Each arm of a folding drone turns about a fixed post, which also carries the fixed half of a snap cam. Datum: hinge axis z, with z = 0 at the arm's underside. The body offers a 6.6 mm bore from z = -5 to -0.3, entered from below, and two pilot holes for 1.7 mm tapping screws in its lower face, at 6.2 mm radius and ±40° from x. The arm's barrel has a 6.5 mm bore from z = 0.3 to 2.6 and a 3.5 mm bore from 11.1 to 12.3. A 0.3 mm shim and an M2 × 4 screw with an 8 mm head close the top. The sprung cam above is 6.3 mm across, with two helical lobes 1.3 mm high that lie along y at mid travel; the arm rests about 62° either side. It presses with 49 to 81 N. A hard landing puts 2.0 N m on the post. Yearly need: 80,000.

The post is a bearing, a cam and a mounting flange at once. At 80,000 a year I metal injection mould it in one piece, because milling the helical lobes would take too long. 420 stainless can be hardened for the cam's rubbing faces.

A 6.4 mm hub fills the body's bore and guides the barrel's foot. Its top carries two lobes along y, cresting at z = 2.6, with a gentle roof and a steeper ramp. The flat on each crest is only 4° wide, so the arm can hardly rest halfway. Above it a 3.4 mm stem guides the barrel's upper end. If the stem takes the whole landing moment, it sees 2,000 / 3.86 mm³ = 520 MPa, which hardened 420, with a yield of about 1,200 MPa, would bear in a smooth stem. In a sharp corner at the hub, though, even one with a 0.1 mm radius, the peak would be about 2.5 × 520 = 1,300 MPa, too much for so brittle a steel. So the stem's root has a 0.3 mm radius, which lowers the peak to about 1.8 × 520 = 940 MPa. It lies in a groove of 4.6 mm outer diameter, sunk 0.3 mm below the foot of the lobes, where the sprung cam can't touch it. The groove leaves the two cams a rubbing face 0.85 mm wide: on the crests, 81 N on 0.32 mm² makes 250 MPa, which the hardened steel bears.

The stem ends at z = 12.65, 0.05 mm above the shim, so the screw tightens on the post and leaves the arm free. The M2 thread is 4.8 mm deep and is tapped before hardening. A 1 mm flange with two 1.9 mm holes bears on the body from below. A core hole of about 3.2 mm from underneath thins the hub for even sintering.

The model, in CadQuery:

```python
"""Hinge post."""

import math
import cadquery as cq

DRAFT = 1.0
CLEAR = 1.9
POST_D = 3.4
HUB_D = 6.4
TUBE_TOP = 12.3
FLANGE_Z, FLANGE_R, FLANGE_AXIS, FLANGE_SPREAD = -5, 6.2, 218, 40
CAM_Z = 2.6
CAM_LOBE = [(2, 0), (20, 0.25), (58, 1.3)]  # degrees from a lobe's middle, and its drop there: a 16 degree roof, then a 30 degree ramp
CAM_AXIS = FLANGE_AXIS + 90
CAM_RISE = CAM_LOBE[2][1]
ROOT_RADIUS, ROOT_GROOVE = 0.3, 4.6  # at the stem's root; the outer diameter of the groove that sinks it below the lobes
ROOT_Z = CAM_Z - CAM_RISE - ROOT_RADIUS
SHIM_T = 0.3
POST_HOLE = 5.6
POST_THREAD = 4.8
POST_TOP = TUBE_TOP + SHIM_T + 0.05


def polar(r, degrees):
    return r * math.cos(math.radians(degrees)), r * math.sin(math.radians(degrees))


def rod(start, end, d):
    """A pin or hole of diameter d along z."""
    return cq.Workplane("XY", origin=(0, 0, start)).circle(d / 2).extrude(end - start)


def face_cam(back, crest, d):
    """A round hub with two lobes along x, whose flanks are helical."""

    def wedge(half, z):
        corners = [polar(r, k * half) for r, k in ((1, 1), (1, -1), (8, -1), (8, 1))]
        return cq.Wire.makePolygon([cq.Vector(x, y, z) for x, y in corners], close=True)

    lobe = cq.Workplane(obj=cq.Solid.makeLoft([wedge(half, crest - drop) for half, drop in CAM_LOBE], True))
    return (
        cq.Workplane("XY", origin=(0, 0, back))
        .rect(18, 18)
        .extrude(crest - CAM_RISE - back)
        .union(lobe)
        .union(lobe.rotate((0, 0, 0), (0, 0, 1), 180))
        .intersect(rod(-9, 9, d))
    )


holes = [polar(FLANGE_R, k * FLANGE_SPREAD) for k in (1, -1)]
flange_plane = cq.Workplane("XY", origin=(0, 0, FLANGE_Z))

post = flange_plane.circle(HUB_D / 2 + 0.4).extrude(-1)
for (x, y), angle in zip(holes, (FLANGE_SPREAD, -FLANGE_SPREAD)):
    post = post.union(
        flange_plane.center(x / 2, y / 2).slot2D(FLANGE_R + 3.8, 3.8, angle).extrude(-1)
    )
post = post.cut(flange_plane.pushPoints(holes).circle(CLEAR / 2).extrude(-1))
post = post.union(face_cam(FLANGE_Z, CAM_Z, HUB_D).rotate((0, 0, 0), (0, 0, 1), CAM_AXIS - FLANGE_AXIS))

# the stem stands in a groove, so that its root's radius clears the sprung cam
post = post.cut(rod(ROOT_Z, CAM_Z + 1, ROOT_GROOVE)).union(rod(0, POST_TOP, POST_D))
reach = (POST_D + ROOT_GROOVE) / 4
post = post.edges(
    cq.selectors.BoxSelector(
        (-reach, -reach, ROOT_Z - 0.1), (reach, reach, ROOT_Z + 0.1), boundingbox=True
    )
).fillet(ROOT_RADIUS)
post = post.faces(">Z").edges().chamfer(0.2)

bore_length = -1.6 - (FLANGE_Z - 2)
bore = cq.Solid.makeCone(
    1.6 + bore_length * math.tan(math.radians(DRAFT)),
    1.6,
    bore_length,
    cq.Vector(0, 0, FLANGE_Z - 2),
    cq.Vector(0, 0, 1),
)
post = (
    post.cut(cq.Workplane(obj=bore))
    .cut(rod(POST_TOP, POST_TOP - POST_HOLE, 1.6))
    .cut(rod(POST_TOP, POST_TOP - POST_THREAD, 2))
)

result = post
```
